Design one winding group for a three-phase motor: four coils in series on four neighbouring teeth, with the direction alternating from tooth to tooth. Six groups close a ring round the core: three like this one and, between them, three with every coil wound the other way.

- Teeth: 15° apart, 3.8 mm wide and 15.45 mm long over their insulating coat. The free flank runs from 26.0 to 34.9 mm radius.
- Each slot is shared with the next tooth's coil and widens outward. Its opening is about 1.8 mm.
- Turns: 12 on each tooth, fixed by the motor's speed.
- Ends: both at 23.7 mm radius, 17.6 mm ahead of the core's rear face, 5.9° outside the centre lines of the first and last teeth.
- Room: 5.8 mm behind the core to a fixed disc, and 8.2 mm ahead of it to a turning fan.
- Current: 13 A lasting, 36 A for 30 s, with copper near 190 °C at the end.
- 4,500 groups of this kind a year.

Copper in the slot sets how much current the group bears, so the wire is as thick as the flank allows in whole turns. Enamelled 1.0 mm wire, 1.07 mm over its enamel, lies at 1.1 mm pitch. Eight turns take 7 × 1.1 + 1.07 = 8.8 mm of the 8.9 mm flank. The other four form a second layer at the outer end, where the slot is widest.

Thirteen amperes in 0.785 mm² is 17 A/mm², which relies on moving air. The enamel is a 220 °C class for the 30 s peak.

All four coils are one continuous wire, so there are no joints between teeth. It is wound directly on the coated core, then dipped in varnish and baked, which ties the turns to the teeth. The end turns are plain half circles and reach about 4 mm behind the core. At the front the layers cross and the links pass from tooth to tooth, 4.9 mm above the core, clear of the fan.

The part in CadQuery (millimetres):

```python
"""Coil. The group that begins with hand = 1, on the tooth along x.

z = 0 is the core's rear face, and z points to the front.
Names in _AT count from the motor's mounting face, 16.5 behind it.
"""

import cadquery as cq
from math import cos, radians, sin, sqrt, tan

SEAT_AT = 16.5
TEETH = 24
SHEET_T = 0.35
SHEETS = 43
TOOTH_W = 3.4
TOOTH_ROOT = 25.8
TOOTH_END = 35.1
STACK_L = SHEETS * SHEET_T
STACK_AT = SEAT_AT
COAT_T = 0.2
WIRE_D, ENAMEL_D, WIRE_PITCH = 1, 1.07, 1.1  # 220 C class; the wire is drawn without its enamel
WIRE_BEND, LAYER_RISE = 1.5, 0.8
INNER_TURNS, OUTER_TURNS, GROUPS = 8, 4, 6  # the second layer lies where the slot is wide
GROUP = TEETH // GROUPS
COIL_ROOT = (TOOTH_ROOT + TOOTH_END - (INNER_TURNS - 1) * WIRE_PITCH) / 2
INNER_SIDE = TOOTH_W / 2 + COAT_T + ENAMEL_D / 2
OUTER_SIDE = INNER_SIDE + sqrt(ENAMEL_D ** 2 - (WIRE_PITCH / 2) ** 2)
TAIL_X = 23.6
TAP_AT = 34.1


def tooth_angle(tooth):
    return tooth * 360 / TEETH


def rotate_z(v, angle):
    c, s = cos(radians(angle)), sin(radians(angle))
    return cq.Vector(c * v.x - s * v.y, s * v.x + c * v.y, v.z)


def coil_runs(hand):
    """Where the wire runs down and up the flanks of a tooth along x: outward in the first layer, and back in the second."""
    first = [(COIL_ROOT + k * WIRE_PITCH, INNER_SIDE) for k in range(INNER_TURNS)]
    second = [(first[-1][0] - (k + 0.5) * WIRE_PITCH, OUTER_SIDE) for k in range(OUTER_TURNS)]
    runs = [cq.Vector(x, flank * hand * side, 0) for x, side in first + second for flank in (-1, 1)]
    runs[2 * INNER_TURNS] = cq.Vector(first[-1][0], -hand * (INNER_SIDE + WIRE_PITCH), 0)  # it climbs against the shoe
    return runs


def end_turns(hand):
    """Start, heading and end of each half circle from run to run. The layers cross at the front."""
    runs, climb = coil_runs(hand), 2 * INNER_TURNS - 1
    for k, (start, end) in enumerate(zip(runs, runs[1:])):
        level = cq.Vector(0, 0, STACK_L + COAT_T + LAYER_RISE * (k >= climb) if k % 2 else -COAT_T)
        yield start + level, level.normalized(), end + level


def link_bends(*corners):
    """Start, heading and end of the bend at each inner corner of a tail or crossover."""
    for before, corner, after in zip(corners, corners[1:], corners[2:]):
        heading, onward = (corner - before).normalized(), (after - corner).normalized()
        setback = WIRE_BEND * tan(heading.getAngle(onward) / 2)
        yield corner - heading * setback, heading, corner + onward * setback


def group_wire(hand):
    """Start, bends and end of the group's one wire, round four teeth in alternating directions."""
    low, high = cq.Vector(0, 0, TAP_AT - STACK_AT), cq.Vector(0, 0, STACK_L + COAT_T + LAYER_RISE + OUTER_SIDE)
    start = low + cq.Vector(TAIL_X, -INNER_SIDE, 0)
    link, bends = [start], []
    for tooth in range(GROUP):
        runs, angle = coil_runs(hand), tooth_angle(tooth)
        way_in, way_out = [runs[0] + low, runs[0]], [runs[-1], runs[-1] + high]
        if hand < 0:  # a reversed coil is entered and left across its tooth
            way_in = [low + cq.Vector(COIL_ROOT - 1.5 * WIRE_PITCH, -INNER_SIDE, 0), *way_in]
            way_out = [*way_out, high + cq.Vector(runs[-1].x - WIRE_PITCH, OUTER_SIDE, 0)]
        bends += link_bends(*link, *[rotate_z(corner, angle) for corner in way_in])
        bends += [[rotate_z(v, angle) for v in bend] for bend in end_turns(hand)]
        link, hand = [rotate_z(corner, angle) for corner in way_out], -hand
    end = rotate_z(low + cq.Vector(TAIL_X, INNER_SIDE, 0), angle)
    return start, [*bends, *link_bends(*link, end)], end


hand = 1

first, bends, last = group_wire(hand)
edges, here = [], first
for start, heading, end in bends:
    edges += [cq.Edge.makeLine(here, start), cq.Edge.makeTangentArc(start, heading, end)]
    here = end
edges += [cq.Edge.makeLine(here, last)]
wire = cq.Workplane(obj=cq.Wire.assembleEdges(edges))

result = (
    cq.Workplane("YZ", origin=first.toTuple())
    .circle(WIRE_D / 2)
    .sweep(wire, transition="transformed")
)
```
